Housing for a magnetic switch that slides in a slot on an air cylinder. Front end y = 0, underside z = 0, in mm.

- Slot: 7.35 wide between a fin and a ledge whose top is at z 3.
- Cap: plate 5.7 x 9.4 x 0.7 closes the front; plug 3.9 x 7.6, 1 long; its hood covers the roof back to y 6.2.
- Lead: 2.8 thick, upright through the roof at y 3.4.
- Board: 3.4 x 19.4 x 0.8, from y 0.8, underside at z 2.9; 1.85 needed below, 0.7 above. Its height sets the switching point. Its light is at y 17.8.
- Steel clamp: tapped leg 4.7 x 4.4 x 2.2, beside the housing at y 7.5, underside at z 4.3, its two lower edges rebated 0.5 wide and 0.6 high over the outer 3 of its reach; M2 screw, 5 long, from above onto the ledge, 2.75 from the housing's side, head 4 across. The clamp must stay on when the screw is out.

Clear resin fills the closed housing.

PA6 moulds in thin walls, and can be melted locally to trap the clamp. The box is 5.7 x 9.4 mm with 0.8 mm walls, closed at the back at 21 mm and open in front, where a slide draws out the hollow. Outer faces have 0.6 degrees of draft.

Two pairs of ribs guide the board's edges to the end wall and fix its height. Resin enters through a 2 mm hole in the back, with a 1.2 mm vent beside it, while the switch stands on its cap. A notch from the front lets the upright lead in already soldered, and a shallow window in the roof marks the light.

A lug reaches 6 mm out over the ledge. Its pocket takes the clamp's leg with 0.1 mm of play, and two small ribs are melted in under the leg to keep it there. The mould parts at the lug's underside, so pocket and screw hole need no slide.

CAD program (CadQuery, mm):

```python
"""Block housing. y = 0 is the front of the cap's plate; the housing itself starts behind it, at y 0.7."""

import math
import cadquery as cq

EDGE = 0.3  # broken edges and lead-ins
DRAFT = 0.6  # degrees
GLUE = 0.1  # bond line
LEAD_D = 2.8
BOARD_THICK = 0.8
BOARD_PLAY = 0.05  # above and below a board, at the far end of its rails
RAIL_WIDTH = 1.4  # with its root in the wall
RAIL_LEAD = 0.2
WINDOW = (3, 1.3)  # the thin spot that the LED shines through
WINDOW_DEPTH = 0.1
BLOCK_WIDTH = 5.7
BLOCK_HEIGHT = 9.4
BLOCK_LENGTH = 21
BLOCK_BEVEL = 0.65
BLOCK_BACK_ROUND = 1.5  # from the top into the back
BLOCK_CORNER = 0.8  # from the sides into the back
BLOCK_WALL = 0.8
BLOCK_ROOM_CORNER = 0.7
BLOCK_CAP_THICK = 0.7
BLOCK_FILL = [(2, 6.4), (1.2, 1.9)]  # filling hole and vent in the back: across and height
BLOCK_RAILS = (1.1, 1, 1.9)  # their tips from the middle, their height and their front end
BLOCK_LEAD_Y = 3.4
BLOCK_LED_Y = 17.8
BLOCK_BOARD_Z = 2.9  # its underside
LUG_REACH = 6
LUG_LENGTH = 6.4
LUG_Y = 7.5
LUG_Z = 4.3
LUG_CORNER = 1.2
CLAMP_SCREW_X = -5.6
CLAMP_SCREW_HOLE = 2.4
HEAD_POCKET = 4.4
HEAD_POCKET_DEPTH = 2.1  # the head stays off its floor
CLAMP_LENGTH = 4.4
CLAMP_REACH = 4.7
CLAMP_NUT = 2.2  # the tapped leg
CLAMP_PLAY = 0.1  # to each wall of its pocket
STAKE = (3, 0.6, 0.6)  # two ribs of the lug, melted in under the tapped leg: along, wide and high
BLOCK_ROOM_END = BLOCK_LENGTH - BLOCK_WALL
CLAMP_POCKET = (CLAMP_REACH + CLAMP_PLAY, CLAMP_LENGTH + 2 * CLAMP_PLAY, CLAMP_NUT)
STAKE_X = (STAKE[0] - BLOCK_WIDTH) / 2 - CLAMP_POCKET[0]
ON_FLOOR = (True, True, False)


def tan(degrees):
    return math.tan(math.radians(degrees))


def across(y):
    """The plane across a switch at y: sketches have x across and z up, and its normal points to the front."""
    return cq.Workplane("XZ", origin=(0, y, 0))


def both_sides(*corners):
    return [*corners, *[(-x, z) for x, z in reversed(corners)]]


def block_outline():
    """The block switch seen from the front, drafted both ways from the underside of its lug."""
    half = BLOCK_WIDTH / 2
    low, high = half - (LUG_Z - EDGE) * tan(DRAFT), half - (BLOCK_HEIGHT - BLOCK_BEVEL - LUG_Z) * tan(DRAFT)
    return both_sides((low - EDGE, 0), (low, EDGE), (half, LUG_Z), (high, BLOCK_HEIGHT - BLOCK_BEVEL), (high - BLOCK_BEVEL, BLOCK_HEIGHT))


def board_rails(far, under, tip, high, near):
    """Two pairs of ribs that run from a hollow's far wall toward its mouth; the board's edges slide between them"""
    return (
        across(far)
        .center(0, under + BOARD_THICK / 2)
        .rarray(2 * tip + RAIL_WIDTH, BOARD_THICK + 2 * BOARD_PLAY + high, 2, 2)
        .rect(RAIL_WIDTH, high)
        .extrude(far - near, taper=DRAFT)
        .faces("<Y")
        .edges()
        .chamfer(RAIL_LEAD)
    )


def block_room(holes_to):
    """The hollow of the block housing, open at the front, with the filling hole and the vent as far as this y."""
    section = (
        cq.Sketch()
        .rect(BLOCK_HEIGHT - 2 * BLOCK_WALL, BLOCK_WIDTH - 2 * BLOCK_WALL)
        .vertices()
        .fillet(BLOCK_ROOM_CORNER)
    )
    room = (
        cq.Workplane("ZX", origin=(0, BLOCK_CAP_THICK, BLOCK_HEIGHT / 2))
        .placeSketch(section)
        .extrude(BLOCK_ROOM_END - BLOCK_CAP_THICK, taper=DRAFT)
        .cut(board_rails(BLOCK_ROOM_END, BLOCK_BOARD_Z, *BLOCK_RAILS))
    )
    for d, z in BLOCK_FILL:
        room = room.union(
            cq.Workplane("ZX", origin=(0, BLOCK_ROOM_END, z)).circle(d / 2).extrude(holes_to - BLOCK_ROOM_END)
        )
    return room


def block_notch():
    """The lead's way through the housing's roof, open to the front; the cap's hood covers it"""
    r = LEAD_D / 2 + GLUE
    return (
        cq.Workplane("XY", origin=(0, 0, BLOCK_HEIGHT))
        .moveTo(-r, BLOCK_CAP_THICK)
        .lineTo(r, BLOCK_CAP_THICK)
        .lineTo(r, BLOCK_LEAD_Y)
        .threePointArc((0, BLOCK_LEAD_Y + r), (-r, BLOCK_LEAD_Y))
        .close()
        .extrude(-2 * BLOCK_WALL)
    )


staked = True  # ribs drawn as melted in, after the clamp is fitted; the mould is made from False, where they hang under the lug beside the pocket

side, rise = -BLOCK_WIDTH / 2, BLOCK_HEIGHT - LUG_Z
back = (
    cq.Workplane("YZ")
    .polyline([
        (0, 0),
        (BLOCK_LENGTH - LUG_Z * tan(DRAFT), 0),
        (BLOCK_LENGTH, LUG_Z),
        (BLOCK_LENGTH - rise * tan(DRAFT), BLOCK_HEIGHT),
        (0, BLOCK_HEIGHT),
    ])
    .close()
    .extrude(BLOCK_WIDTH, both=True)
    .faces(">Z")
    .edges(">Y")
    .fillet(BLOCK_BACK_ROUND)
)
plan = cq.Sketch().rect(LUG_REACH - side, LUG_LENGTH).vertices("<X").fillet(LUG_CORNER)
lug = (
    cq.Workplane("XY", origin=((side - LUG_REACH) / 2, LUG_Y, LUG_Z))
    .placeSketch(plan)
    .extrude(rise, taper=DRAFT)
    .faces(">Z")
    .edges()
    .fillet(EDGE)
)
housing = across(BLOCK_CAP_THICK).polyline(block_outline()).close().extrude(-BLOCK_LENGTH).intersect(back)

# Rounded corners at the back, and the lug for the clamp screw
corners = (
    cq.Workplane("XY", origin=(0, BLOCK_LENGTH - BLOCK_CORNER, 0))
    .box(2 * BLOCK_WIDTH, 2 * BLOCK_CORNER, BLOCK_HEIGHT, centered=(True, False, False))
    .cut(
        cq.Workplane("XY", origin=(0, BLOCK_LENGTH - BLOCK_CORNER, 0))
        .slot2D(BLOCK_WIDTH, 2 * BLOCK_CORNER)
        .extrude(BLOCK_HEIGHT)
    )
)
pocket = cq.Workplane("XY", origin=(side - CLAMP_POCKET[0] / 2, LUG_Y, LUG_Z)).box(*CLAMP_POCKET, centered=ON_FLOOR)
stakes = (
    cq.Workplane("XY", origin=(STAKE_X, LUG_Y, LUG_Z if staked else LUG_Z - STAKE[2]))
    .rarray(STAKE[0], CLAMP_POCKET[1] + (-STAKE[1] if staked else STAKE[1]), 1, 2)
    .box(*STAKE, centered=ON_FLOOR)
)
housing = (
    housing.cut(corners)
    .union(lug)
    .copyWorkplane(cq.Workplane("XY", origin=(CLAMP_SCREW_X, LUG_Y, BLOCK_HEIGHT)))
    .cboreHole(CLAMP_SCREW_HOLE, HEAD_POCKET, HEAD_POCKET_DEPTH, rise)
    .cut(pocket)
    .union(stakes)
    .cut(block_room(BLOCK_LENGTH))
    .cut(block_notch())
)

# The LED's window
window = cq.Workplane("XY", origin=(0, BLOCK_LED_Y, BLOCK_HEIGHT)).slot2D(*WINDOW, 90).extrude(-WINDOW_DEPTH)

result = housing.cut(window)
```
